This gear drives the output wheel of a vane motor, so it bears the highest tooth load of the three gears on fixed pins. Datum: top of the collar on its 1.0 mm pin; a steel plate lies 5.1 above.
- Driven by a pinion of module 0.3, 11 teeth, 25° pressure angle, shift +0.3, centres 5.85, from the datum to 2.0 up. Reduction 2.55.
- Over that pinion, from 2.0 to 3.25, is a wheel of 3.98 tip radius.
- Drives the output wheel: module 0.3, 28 teeth, no shift, centres 5.64, from 2.0 to 4.95 up. Reduction 3.11.
- Under the output wheel, its shaft is 2.1 mm thick.
- Tooth load on the output wheel: 7 N rated, 17.4 N when the vane is forced by hand.
- Damp air, 5 to 60 °C, greased for life.

Space decides the wheel: 28 teeth of module 0.3, shifted by -0.3, have a tip radius of 4.43 mm and pass the output shaft by 0.16. It lies at the foot, 1.5 mm wide, and leaves 0.45 under the output wheel.

The pinion has nine teeth, shifted by +0.3 to thicken their roots, and runs up to the gear's full length of 4.9 mm. It therefore meets the output wheel over nearly all of its 2.95 mm. With a form factor of 0.4 the roots bear 7/(2.95 × 0.3 × 0.4) = 20 MPa at the rated load and about 50 when the vane is forced. That peak is short, but damp nylon should be tested at it.

Under the teeth only 0.53 mm is left round the bore, and nylon fills so thin a wall more readily than acetal. The gate's well, 0.25 mm deep, is in the wheel's lower face, outside the collar.

The part in CadQuery (millimetres):

```python
"""Third gear."""

from math import acos, cos, degrees, pi, radians, sin, tan
import cadquery as cq

T = 0.8
RUN_PLAY = 0.05  # of rotor, gears and pivot in their bearings
END_FLOAT = 0.2  # of each gear, under and over it together
LEAD_IN = 0.3
POINT = 0.2  # a side, over the length of the lead-in, on pins and in their bores
CAN_H = 19
LABEL_T = 0.1
BOBBIN_H = 4.3
PIP_H = 0.1  # as it sits
MESHES = ((0.25, 9, 32, -0.3), (0.3, 11, 25, -0.3), (0.3, 11, 28, -0.3), (0.3, 9, 28, 0))
PRESSURE_ANGLE = 25  # for thick roots
PINION_SHIFT = 0.3  # modules
PINION_ADDENDUM = 0.9  # modules
WHEEL_ADDENDUM = 1.05  # modules
DEDENDUM = 1.3  # modules
BACKLASH = 0.05
WHEEL_WS = (1.1, 1.25, 1.5)  # of the first, second and third gear
WELL_W = 0.8  # each gate lies in a well, clear of bores and thrust faces
WELL_DEPTH = 0.25
WELL_SPANS = ((1.7, 2.9), (0.95, 2.4), (1.7, 2.9), (2.4, 3.6))  # from the axes of the three gears and the output gear
PIN_D = 1  # hard-drawn wire, held at both ends
PIN_COLLAR_H = 0.3
CAN_Z = LABEL_T
TOP_Z = CAN_Z + CAN_H
FRONT_PLATE_Z = TOP_Z - T
REAR_BOBBIN_Z = CAN_Z + T + PIP_H
MIDDLE_Z = REAR_BOBBIN_Z + BOBBIN_H + T
FRONT_BOBBIN_Z = MIDDLE_Z + T + PIP_H
GEAR_PLATE_Z = FRONT_BOBBIN_Z + BOBBIN_H + T
GEAR_FLOOR_Z = GEAR_PLATE_Z + T
GEAR_BORE = PIN_D + RUN_PLAY
GEAR_H = FRONT_PLATE_Z - GEAR_FLOOR_Z - PIN_COLLAR_H - END_FLOAT


def polar(r, angle, centre=(0, 0)):
    return (centre[0] + r * cos(radians(angle)), centre[1] + r * sin(radians(angle)))


def spun(profile):
    """A profile of (r, z) corners, revolved about z."""
    return cq.Workplane("XZ").polyline(profile).close().revolve(360, (0, 0), (0, 1))


def involute_gear(module, teeth, shift, addendum):
    """The outline of a spur gear with one tooth on +x. Each root is one arc, tangent to both flanks at their feet."""
    alpha = radians(PRESSURE_ANGLE)
    pitch_r, pitch = module * teeth / 2, 360 / teeth
    base_r, tip_r = pitch_r * cos(alpha), pitch_r + module * (shift + addendum)
    root_r = pitch_r + module * (shift - DEDENDUM)
    thickness = module * (pi / 2 + 2 * shift * tan(alpha)) - BACKLASH / 2

    def roll(r):
        return acos(min(base_r / r, 1))

    def half(r):
        return degrees(thickness / (2 * pitch_r) + tan(alpha) - alpha - tan(roll(r)) + roll(r))

    foot_r = root_r
    for _ in range(20):
        gap = radians(pitch / 2 - half(foot_r))
        foot_r = root_r * cos(roll(foot_r) + gap) / (cos(roll(foot_r)) - sin(gap))
    radii = [foot_r + (tip_r - foot_r) * f for f in (0, 0.15, 0.4, 0.7, 1)]
    gear = cq.Workplane("XY").moveTo(*polar(foot_r, -half(foot_r)))
    for a in [k * pitch for k in range(teeth)]:
        gear = (
            gear.spline([polar(r, a - half(r)) for r in radii[1:]], includeCurrent=True)
            .threePointArc(polar(tip_r, a), polar(tip_r, a + half(tip_r)))
            .spline([polar(r, a + half(r)) for r in radii[-2::-1]], includeCurrent=True)
            .threePointArc(polar(root_r, a + pitch / 2), polar(foot_r, a + pitch - half(foot_r)))
        )
    return gear.close()


def pinion_of(mesh):
    module, pinion, _, _ = MESHES[mesh]
    return involute_gear(module, pinion, PINION_SHIFT, PINION_ADDENDUM)


def wheel_of(mesh):
    module, _, wheel, shift = MESHES[mesh]
    return involute_gear(module, wheel, shift, WHEEL_ADDENDUM)


def gear_bore():
    """A gear's bore, with a lead-in at the end that meets the pin."""
    r = GEAR_BORE / 2
    return spun([(0, 0), (r + POINT, 0), (r, LEAD_IN), (r, GEAR_H), (0, GEAR_H)])


def gate_well(gear, face):
    """The well for a gate's stub, on +x in the end face at this height."""
    start, end = WELL_SPANS[gear]
    return (
        cq.Workplane("XY", origin=((start + end) / 2, 0, face))
        .box(end - start, WELL_W, 2 * WELL_DEPTH)
        .edges("|Z")
        .fillet(WELL_DEPTH)
    )


wheel = wheel_of(2).extrude(WHEEL_WS[2])
pinion = pinion_of(3).extrude(GEAR_H - WHEEL_WS[2]).translate((0, 0, WHEEL_WS[2]))

result = wheel.union(pinion).cut(gear_bore()).cut(gate_well(2, 0))
```
